Design the arm that carries the sprung front castor of a parcel robot, 2,000 a year, for dusty indoor floors. From the arm's pivot, a 6 mm pin 48 mm long with M3 threads in its ends, the castor's swivel axis lies 80 mm ahead and its mounting face 8 mm up; the castor has a 42 mm square top, M4 screws from below on a 32 mm square, 16 mm of king-pin room, and a 35 mm wheel with 13 mm trail, 48 mm high overall. At 38 mm ahead a 20 mm spring presses down with 42 N round an 8 mm fixed stem, between a 14 mm post ending 7 mm above the pivot and a rubber stop 12 mm above it, and the arm swings 1.3° down and 3.25° up with up to 60 N at the wheel.

The arm needs a flat top for castor and spring, and two sides to hold the pin's ends. A channel open below gives both from one piece of 2 mm sheet. It is laser cut from 5052 aluminium, which bends well, and folded twice.

The sides stand 48 mm apart inside, to suit the pin. Their 3.4 mm holes are drilled in line after bending, so bend errors do not tilt the pivot.

The depth of the sides is a compromise. They must reach past the pivot, yet the castor's wheel swings underneath. With 12 mm legs, the wheel turned sideways passes them by just over 2 mm.

Two millimetres of sheet hold too little M4 thread, so the four castor holes are 5.4 mm, for pressed-in nuts. The spring's hole is 10.4 mm. That leaves 1.2 mm round the fixed stem, of which the swing takes about half, and the metal around it meets the post below and the rubber stop above.

The model, in build123d:

```python
"""Front castor plate. The swing arm: a channel, open below.
The front is at -X. The origin lies midway along the arm, on the underside of its top, so the pivot is at x = 49, z = -8.
The places among the constants count from the robot's middle and the floor."""

from build123d import *

SHEET_T = 2
BEND_R = 2
CLINCH_NUTS = {3: (4.2, 6.3, 1.5), 4: (5.4, 7.9, 2), 6: (8.7, 11, 4)}  # hole, body and height
CLINCH_HOLE = CLINCH_NUTS[4][0]
CASTOR_X = 182
CASTOR_H = 48
CASTOR_HOLES = 32
KING_PIN_ROOM = 16
SWING, SWING_ENDS, SWING_W, SWING_LEG, SWING_HOLE = Vector(-102, 40), (-207, -95), 48, 12, 10.4
SPRING_X = -140


def grid(pitch, at=(0, 0)):
    """The four corners of a rectangle."""
    return [(at[0] + i * pitch[0] / 2, at[1] + j * pitch[1] / 2) for i in (-1, 1) for j in (-1, 1)]


def flange(edge, width, angle, leg, corner=0):
    """A bend and its leg in 2 mm sheet. edge: a plane on the sheet's underside where the bend starts, x outward; a positive angle folds up.
    Gives the solid, and such a plane at the leg's end."""
    hinge = Axis((0, 0, SHEET_T + BEND_R if angle > 0 else -BEND_R), (0, -1 if angle > 0 else 1, 0))
    root = Plane(Pos(hinge.position) * Rot(0, -angle, 0) * Pos(-hinge.position))
    with BuildPart() as bent:
        with BuildSketch(Plane.YZ):
            Rectangle(width, SHEET_T, align=(Align.CENTER, Align.MIN))
        revolve(axis=hinge, revolution_arc=abs(angle))
        with BuildSketch(root) as flat:
            Rectangle(leg, width, align=(Align.MIN, Align.CENTER))
            if corner:
                fillet(flat.vertices().group_by(Axis.X)[-1], corner)
        extrude(amount=SHEET_T)
    return edge.location * bent.part, Plane(edge.location * root.location * Pos(leg, 0))


def edge_at(reach, way):
    return Plane(Rot(0, 0, way) * Pos(reach, 0))


SWING_L, SWING_MID, SWING_FLAT = SWING_ENDS[1] - SWING_ENDS[0], sum(SWING_ENDS) / 2, SWING_W - 2 * BEND_R
SWING_NUTS = grid((CASTOR_HOLES, CASTOR_HOLES), (-CASTOR_X - SWING_MID, 0))


def swing_web():
    with BuildSketch() as web:
        Rectangle(SWING_L, SWING_FLAT)
        for x, d in ((-CASTOR_X, KING_PIN_ROOM), (SPRING_X, SWING_HOLE)):
            with Locations((x - SWING_MID, 0)):
                Circle(d / 2, mode=Mode.SUBTRACT)
    return web.sketch


with BuildPart() as arm:
    extrude(swing_web(), amount=SHEET_T)
    for way in (90, 270):
        add(flange(edge_at(SWING_FLAT / 2, way), SWING_L, -90, SWING_LEG, 3)[0])
    with Locations(*SWING_NUTS):
        Hole(CLINCH_HOLE / 2)
    with Locations(Location((SWING.X - SWING_MID, 0, SWING.Y - CASTOR_H), (90, 0, 0))):
        Hole(1.7)

result = arm.part
```
